- One of two equal plates that form a fork on a walking ride's front leg. The fork drives a long link to the rear leg.
- Datum: the hip's axis and the middle of the hip housing, a steel sleeve 55 mm in diameter and 56 mm wide.
- The link's M12 bolt runs parallel to the hip, 60 mm behind it.
- The link's eye is 38 mm in diameter and 42 mm wide. It swings 24° about the bolt and must also be free to tilt by a degree.
- The bolt clamps a 44 mm stack of ball and spacers, centred on the datum, with a shim at each end. The fork is welded 2 mm wider than the stack and may pull in by that much; shims of 0.1 to 1 mm fill what is left, to within 0.1 mm. The eye swings in from above, and the shims are pushed in from below.
- Link force: 680 N either way, shared by two lugs. The bolt is drawn to 17 kN.
- 400 a year.

Stack and full 1 mm shims need 46 mm between the lugs, which leaves the 42 mm eye 2 mm on each side to tilt. From there to the housing's end is 5 mm, so 5 mm plate uses the full seat on the sleeve.

The lug is laser-cut from S235. Its root is hollowed to the sleeve's 27.5 mm radius, 60 mm from the bolt, so it locates itself there for welding. It is 38 mm wide with a round nose, as wide as the eye, and gives the bolt's 24 mm washer a full seat.

The link's force is small: 340 N over (38 - 12.2) x 5 mm is under 3 MPa. Fit matters more. A 1 mm chamfer runs along the nose and both sides of one face. It guides eye and shims in, so both lugs are welded with that face toward the eye. Laid the same way round, one of the two would have it outside and leave its shim a sharp edge to pass. That lug is therefore turned over before it is welded; the plate is symmetrical, so one shape serves for both. The 12.2 mm hole is drilled in line with its partner after welding, since the weld pulls the plates. If it draws them together, thinner shims go in. Even at 44 mm the eye keeps 1 mm on each side, and a degree of tilt takes only 19 x sin 1° = 0.3 mm.

CAD program (FreeCAD, mm):

```python
"""Hip lug.

The origin is on the bolt's axis, midway through the plate. z runs along the bolt, and the hip's axis lies at x = -60.
"""

import FreeCAD as App
import Part
from FreeCAD import Vector

HIP_D = 55
LUG_ARM = 60
LUG_T = 5
LUG_W = 38
FORK_LEAD = 1
M12_HOLE = 12.2


def fork_lug(length):
    """Its inner face, toward -z, has a lead-in on the nose and both sides."""
    r = LUG_W / 2
    z = -LUG_T / 2
    nose = Part.Arc(Vector(0, -r, z), Vector(r, 0, z), Vector(0, r, z)).toShape()
    sides = Part.makePolygon([
        Vector(0, r, z),
        Vector(-length, r, z),
        Vector(-length, -r, z),
        Vector(0, -r, z),
    ])
    lug = Part.Face(Part.Wire([nose] + sides.Edges)).extrude(Vector(0, 0, LUG_T))
    lead_edges = [
        e for e in lug.Edges
        if e.CenterOfMass.z < z + 0.01 and e.CenterOfMass.x > -length + 0.01
    ]
    lug = lug.makeChamfer(FORK_LEAD, lead_edges)
    return lug.cut(Part.makeCylinder(M12_HOLE / 2, LUG_T + 2, Vector(0, 0, z - 1)))


def make_hip_lug():
    """One lug of each fork is turned over for welding, so that both lead-ins face the eye."""
    lug = fork_lug(LUG_ARM - 21)
    hip = Part.makeCylinder(HIP_D / 2, LUG_T + 2, Vector(-LUG_ARM, 0, -LUG_T / 2 - 1))
    return lug.cut(hip)


result = make_hip_lug()
Part.show(result)
```
